Inner skin of a hollow sensor arch over a vehicle's deck, 30 a year. It closes the arch toward the opening and carries what hangs there.

Datum: the arch's centreline, the foot plate's upper face and the arch's middle plane.

- It fits between two face plates 150 mm apart. Their inner edges start 912 mm out at the foot, lean in by 10°, turn with a 100 mm radius, and run level at 1,045 mm.
- Under the beam hang: a 16 kg mast unit, its weight 85 mm behind the middle plane, on four M5 screws, 62 mm to each side and 50 mm before and behind, with a 36 mm grommet on the centreline, 25 mm behind; a horn on two M5 screws, 200 and 260 mm out, with a 20 mm grommet at 310 mm, all 50 mm behind; two lamps on M20 stems, 600 mm to each side, 30 mm before.
- Leads run inside the legs. A hand must reach them 313 and 558 mm up in each. Covers of 240 x 130 mm close these places, each with six M5 screws at 216 x 110 mm.
- Outdoors; sealed inside.

The skin is one 5 mm S235 strip, 150 mm wide, that runs from foot to foot. Pieces mitred at the shoulders would add two welds that must stay watertight, right where the face plates curve. So the strip is cut flat, with its holes under the beam and in the legs, and rolled at both shoulders to the plates' 100 mm radius.

Five millimetres give M5 screws a thread as long as their diameter. Mast, horn and covers thus need no nuts inside the arch. Over steps the mast unit may pull with three times its weight, 470 N. It hangs 35 mm behind the rear screws and pries about the front ones, so the rear two carry 470 x 135 / 100 = 635 N, or 320 N each, which M5 threads carry easily.

The hand holes are 200 x 90 mm with 20 mm corners. That leaves 20 mm of flat land all round under each cover for a seal. The lamps' 20.5 mm holes end 34 mm short of where the bend begins, so their nuts sit on flat metal.

The part in CadQuery (millimetres):

```python
"""Arch inner strip.

z counts from the ground: the foot plate's upper face lies at z = 835. The arch's middle plane is y = 0, and y points backward;
x points to the right, seen from the front.
"""

from math import cos, radians, sin, tan
import cadquery as cq

DECK = 820
SPACER_T = 3
NECK_HOLE = 20.5
ARCH_T, ARCH_BOX, ARCH_FRONT, ARCH_TOP, ARCH_OUT, ARCH_LEAN, ARCH_R = 5, 160, 30, 2040, 1075, 10, 260
FOOT_T = 12
ARCH_Y, ARCH_LOW, ARCH_UNDER = ARCH_FRONT + ARCH_BOX / 2, DECK + SPACER_T + FOOT_T, ARCH_TOP - ARCH_BOX
ARCH_LEAD = 20
HAND_HOLE = (200, 90)
LEG_COVER_Z = (1148, 1393)
ARCH_COVER_SCREWS = [(u, v) for u in (-108, 0, 108) for v in (-55, 55)]
WORK_LAMP_X = 600
HORN_AT = (230, 160)
HORN_SCREWS = [(-30, 0), (30, 0)]
HOUSING_SCREWS = [(u, y) for u in (-62, 62) for y in (60, 160)]
MAST_ENTRY = (0, 135)
MAST_ENTRY_D = 36


def moved(points, by):
    return [(u + by[0], v + by[1]) for u, v in points]


def twinned(points):
    """The points and their mirror images."""
    return [(s * u, v) for s in (1, -1) for u, v in points]


def arch_line(inset, low=ARCH_LOW):
    """The arch's outline, moved in by inset, from the right foot to the left."""
    foot, top = ARCH_OUT - inset / cos(radians(ARCH_LEAN)), ARCH_TOP - inset
    right = [(foot - (z - ARCH_LOW) * tan(radians(ARCH_LEAN)), z) for z in (low, top)]
    return right + [(-x, z) for x, z in right[::-1]]


LEAN_COS, LEAN_SIN = cos(radians(ARCH_LEAN)), sin(radians(ARCH_LEAN))
LEG_COVERS = [
    cq.Plane(
        origin=(side * arch_line(ARCH_BOX, z)[0][0], 0, z),
        xDir=(-side * LEAN_SIN, 0, LEAN_COS),
        normal=(-side * LEAN_COS, 0, -LEAN_SIN),
    )
    for side in (1, -1)
    for z in LEG_COVER_Z
]
HORN_LEAD = (HORN_AT[0] + 80, HORN_AT[1])

# the feet are cut square to the legs
inner = arch_line(ARCH_BOX)
outer = arch_line(ARCH_BOX - ARCH_T, ARCH_LOW + ARCH_T * LEAN_SIN)
band = (
    cq.Workplane("XZ")
    .polyline(inner + outer[::-1])
    .close()
    .extrude(ARCH_BOX / 2 - ARCH_T, both=True)
)
# inside of the bends, then outside
band = band.edges("|Y").edges(">>Z[-2]").fillet(ARCH_R - ARCH_BOX)
band = band.edges("|Y").edges(">Z").fillet(ARCH_R - ARCH_BOX + ARCH_T)

top = cq.Workplane("XY", origin=(0, -ARCH_Y, ARCH_UNDER + ARCH_T))
for d, spots in (
    (5, moved(HORN_SCREWS, HORN_AT) + HOUSING_SCREWS),
    (NECK_HOLE, twinned([(WORK_LAMP_X, ARCH_Y - 30)])),
    (ARCH_LEAD, [HORN_LEAD]),
    (MAST_ENTRY_D, [MAST_ENTRY]),
):
    band = band.cut(top.pushPoints(spots).circle(d / 2).extrude(-ARCH_T))

hand_hole = cq.Sketch().rect(*HAND_HOLE).vertices().fillet(20).reset()
for place in LEG_COVERS:
    band = band.cut(cq.Workplane(place).placeSketch(hand_hole).extrude(-ARCH_T))
    band = band.cut(cq.Workplane(place).pushPoints(ARCH_COVER_SCREWS).circle(5 / 2).extrude(-ARCH_T))

result = band
```
